A flooded pool robot keeps its battery and two track motors dry in a box under a flat lid, to 2.5 m depth, and each box is leak-tested with 0.5 bar inside. From the rim's plane and the middle of the box, the motors (36 × 84 mm, 22 mm pilot, four M3 threads on 28 mm) lie across it, 26.3 mm forward and 48.2 mm down, with faces 104 mm to each side; outside, a seal housing with a 35.8 mm spigot and four holes on 49.2 mm seats 11.5 mm beyond each face. The battery, 68 × 132 × 41 mm, lies 28.5 mm behind the middle, a bridge over it stands on four points 51.5 and 5.5 mm behind and 77 mm to each side, 11.5 mm above the floor, and the chassis offers four feet 97 mm down, at 31.5 mm behind and 43.5 mm forward, 80 mm to each side. There is room for 175 × 270 mm in plan; 20,000 a year.

At 2.5 m the water presses on the floor with 25 kPa, some 730 N in all. The floor is 3.8 mm thick with four outside ribs, 9 mm high. Taken as a beam across the box, the most loaded rib sees about 23 N/mm², which PC-ABS carries. The leak test loads the floor twice as hard, from inside: about 46 N/mm² by the same sum. That is too near PC-ABS's yield, some 50 N/mm², so the floor as drawn is too weak for the test. It needs four more such ribs, 20 and 90 mm to each side of the middle, which bring the most loaded rib down to about 29 N/mm². Moulding suits the many bosses, and two slides form the motors' outer seats.

A flange 13 mm wide surrounds the rim. Its groove, 3.9 × 2.3 mm, squeezes a 3 mm O-ring by 23%. The 0.5 bar test lifts the lid with about 1,480 N, so 14 screws take 106 N each. A gusset ties each screw boss to the wall.

The side walls have draft, so two upright lands inside each one square the motor to its shaft. Outside, a 36 mm ring centres the seal housing, with four bosses for its screws.

Low ribs cradle the battery, and four bosses carry the bridge. Four more reach down to the chassis.

The part in FreeCAD (millimetres):

```python
"""Motor tub. x is forward, y to the left, z up. The origin lies on the pool's floor under the middle of the robot's wheelbase, so the middle of the box is at x = -128.5 and the rim's plane at z = 118."""

import math
import FreeCAD as App
import Part
from FreeCAD import Vector

AXLE_X, AXLE_Z = 155, 87
MODULE = 1.5
RING_TEETH = 98
PINION_TEETH = 24
PINION_ANGLE = -18


def polar(r, angle, centre=(0, 0)):
    return centre[0] + r * math.cos(math.radians(angle)), centre[1] + r * math.sin(math.radians(angle))


REAR = (-AXLE_X, AXLE_Z)
DRIVE_X, DRIVE_Z = polar(MODULE * (RING_TEETH - PINION_TEETH) / 2, PINION_ANGLE, REAR)
DRAFT = 0.6
SLOPE = math.tan(math.radians(DRAFT))
BIG_PILOT = 3.3
BIG_BOSS = 8.6
SMALL_PILOT = 2.3
SMALL_BOSS = 6.4
HULL_Y = 151
BOX_X, BOX_HALF, BOX_CORNER, BOX_FLOOR, BOX_RIM, BOX_WALL, BOX_FLANGE = (-196, -61), 108.6, 14, 34, 118, 3.8, 13
BOX_GROOVE = (3.9, 2.3)
BOX_SCREWS = [(x, s * y) for x, y in ((-53, 22), (-53, 66), (-68.6, 115.6), (-138, 116.6), (-197.6, 110.2), (-204, 66), (-204, 22)) for s in (1, -1)]
BOX_FEET, FOOT_Z = [(x, y) for x in (-160, -85) for y in (80, -80)], 21
BATTERY, BATTERY_X = (68, 132, 41), -157  # 7 x 2 cells of 18650 with their protection board
BATTERY_Z = BOX_FLOOR + BOX_WALL
BRIDGE_LEGS = [(x, y) for x in (-180, -134) for y in (77, -77)]
LEG_SEAT = 11.5
DRIVE_Y = 104
MOTOR_PILOT = 22
MOTOR_PCD = 28
SEAT_T = 4.4
RING_TOP = 11.5
RING_IN = 36
RING_OUT = 43
RING_PCD = 49.2
SIDES = (1, -1)  # left, right


def at(x, y, z=0, angle=0):
    """A place at (x, y, z), turned about z."""
    return App.Placement(Vector(x, y, z), App.Rotation(Vector(0, 0, 1), angle))


def around(r, count, start=0):
    """Places evenly spaced on a circle, with their x pointing away from its centre."""
    angles = [start + i * 360 / count for i in range(count)]
    return [at(*polar(r, a), angle=a) for a in angles]


def placed(shape, places):
    """A copy of the shape at each place."""
    return [shape.transformed(place.toMatrix()) for place in places]


def block(x0, x1, y0, y1, z0, z1):
    return Part.makeBox(x1 - x0, y1 - y0, z1 - z0, Vector(x0, y0, z0))


def oblong(x0, x1, y0, y1, r, z):
    """The outline of a rectangle with rounded corners at height z."""
    centres = [(x1 - r, y1 - r), (x0 + r, y1 - r), (x0 + r, y0 + r), (x1 - r, y0 + r)]
    edges = []
    for i, centre in enumerate(centres):
        angle = 90 * i
        start = Vector(*polar(r, angle, centre), z)
        previous = Vector(*polar(r, angle, centres[i - 1]), z)
        edges.append(Part.makeLine(previous, start))
        edges.append(Part.makeCircle(r, Vector(*centre, z), Vector(0, 0, 1), angle, angle + 90))
    return Part.Wire(edges)


def plinth(x0, x1, half, corner, z0, z1, taper=DRAFT, y=0):
    """A rounded oblong of the given size at z0 that narrows toward z1 (or widens, with a negative taper)."""
    less = abs(z1 - z0) * math.tan(math.radians(taper))
    ends = [oblong(x0 + d, x1 - d, y - half + d, y + half - d, corner - d, z) for z, d in ((z0, 0), (z1, less))]
    return Part.makeLoft(ends, True, True)


def turned(outline):
    """An outline (radius, height) turned about z."""
    points = [Vector(r, 0, z) for r, z in outline]
    return Part.Face(Part.makePolygon(points + points[:1])).revolve(Vector(0, 0, 0), Vector(0, 0, 1), 360)


def post(d, z0, z1, taper=DRAFT):
    """A round post or hole of diameter d at z0 that narrows toward z1."""
    r = d / 2 - abs(z1 - z0) * math.tan(math.radians(taper))
    return turned([(0, z0), (d / 2, z0), (r, z1), (0, z1)])


def rib(outline, root):
    """A rib in the xz plane through the outline (x, z), which thins away from the height of its first point."""
    wires = []
    for s in SIDES:
        points = [Vector(x, s * (root / 2 - abs(z - outline[0][1]) * SLOPE), z) for x, z in outline]
        wires.append(Part.makePolygon(points + points[:1]))
    return Part.makeLoft(wires, True, True)


def boss(z0, z1, big=True, depth=None):
    """A screw boss from its root at z0 to its face at z1, and the hole to cut in it."""
    solid = post(BIG_BOSS if big else SMALL_BOSS, z0, z1)
    hole = post(BIG_PILOT if big else SMALL_PILOT, z1, z1 - math.copysign(depth or abs(z1 - z0) - 1, z1 - z0))
    return solid, hole


def outward(s, x=0, z=AXLE_Z, y=HULL_Y):
    """A place on side s whose z points outward and whose y points up."""
    return App.Placement(Vector(x, s * y, z), App.Rotation(Vector(-s, 0, 0), Vector(0, 0, 1), Vector(0, s, 0), "ZXY"))


DRIVE = {s: outward(s, DRIVE_X, DRIVE_Z, DRIVE_Y) for s in SIDES}


def box_body(grow, z0, z1, taper=DRAFT):
    return plinth(BOX_X[0] - grow, BOX_X[1] + grow, BOX_HALF + grow, BOX_CORNER + grow, z0, z1, taper)


def motor_seat():
    """The motor is screwed to the inside of the wall; the ring outside takes the seal housing."""
    screws = around(RING_PCD / 2, 4)
    web = rib([(-5, 1.5), (0, 1.5), (0, RING_TOP), (-5, RING_TOP)], SMALL_BOSS - 0.6)
    solid, hole = boss(1.5, RING_TOP, big=False, depth=7.8)
    solids = [post(RING_OUT, 1.5, RING_TOP)] + placed(web, screws) + placed(solid, screws)
    holes = placed(hole, screws)
    holes.append(turned([(0, SEAT_T), (RING_IN / 2 - 0.1, SEAT_T), (RING_IN / 2, RING_TOP - 0.5), (RING_IN / 2 + 0.4, RING_TOP), (0, RING_TOP)]))
    holes.append(post(MOTOR_PILOT + 0.1, -1, SEAT_T, 0))
    holes += placed(post(3.4, -1, SEAT_T, 0), around(MOTOR_PCD / 2, 4, 45))
    return solids, holes


length, width, _ = BATTERY
wide, deep = BOX_GROOVE

tub = box_body(0, BOX_RIM, BOX_FLOOR).fuse(box_body(BOX_FLANGE, BOX_RIM, BOX_RIM - 4.2, 1))
tub = tub.cut(box_body(0.3 - BOX_WALL, BOX_RIM, BATTERY_Z))
groove = box_body(0.5 + wide / 2, BOX_RIM, BOX_RIM - deep, 0).cut(box_body(0.5 - wide / 2, BOX_RIM, BOX_RIM - deep, 0))
tub = tub.cut(groove)

screws = [at(x, y) for x, y in BOX_SCREWS]
tub = tub.fuse(placed(post(BIG_BOSS, BOX_RIM, BOX_RIM - 11), screws))
tub = tub.cut(placed(post(BIG_PILOT, BOX_RIM, BOX_RIM - 11), screws))

gussets = []
for x, y in BOX_SCREWS:  # a gusset from each boss to the wall
    inner = min(max(x, BOX_X[0] + BOX_CORNER), BOX_X[1] - BOX_CORNER), min(max(y, BOX_CORNER - BOX_HALF), BOX_HALF - BOX_CORNER)
    gussets.append(at(x, y, BOX_RIM, math.degrees(math.atan2(inner[1] - y, inner[0] - x))))
tub = tub.fuse(placed(rib([(3, -3), (10, -3), (10, -21), (3, -10)], 2.8), gussets))

for places, z0, z1 in ((BOX_FEET, BOX_FLOOR + 1, FOOT_Z), (BRIDGE_LEGS, BATTERY_Z - 1, BATTERY_Z + LEG_SEAT)):
    places = [at(x, y) for x, y in places]
    solid, hole = boss(z0, z1)
    tub = tub.fuse(placed(solid, places)).cut(placed(hole, places))

ribs = []
for s in SIDES:
    for t in SIDES:  # two upright lands square the motor in the drafted wall
        x = DRIVE_X + t * MOTOR_PCD * 0.354
        ribs.append(block(x - 3, x + 3, *sorted((s * DRIVE_Y, s * (DRIVE_Y + 2))), BATTERY_Z, DRIVE_Z + 15))
    # the battery's cradle
    cradle = rib([(-length / 2 + 16, BATTERY_Z), (length / 2 - 16, BATTERY_Z), (length / 2 - 17, BATTERY_Z + 14), (-length / 2 + 17, BATTERY_Z + 14)], 2.4)
    ribs += placed(cradle, [at(BATTERY_X, s * (width / 2 + 1.7))])
cradle = rib([(-width / 2, BATTERY_Z), (width / 2, BATTERY_Z), (width / 2 - 1, BATTERY_Z + 10), (1 - width / 2, BATTERY_Z + 10)], 2.4)
ribs += placed(cradle, [at(BATTERY_X + length / 2 + 2, 0, angle=90)])
# ribs against the water's pressure
stiffener = rib([(-58, BOX_FLOOR), (58, BOX_FLOOR), (40, BOX_FLOOR - 9), (-40, BOX_FLOOR - 9)], 2.4)
ribs += placed(stiffener, [at(sum(BOX_X) / 2, y) for y in (-66, -33, 33, 66)])
tub = tub.fuse(ribs)

solids, holes = motor_seat()
for place in DRIVE.values():
    tub = tub.fuse([solid.transformed(place.toMatrix()) for solid in solids])
    tub = tub.cut([hole.transformed(place.toMatrix()) for hole in holes])

result = tub.removeSplitter()
Part.show(result)
```
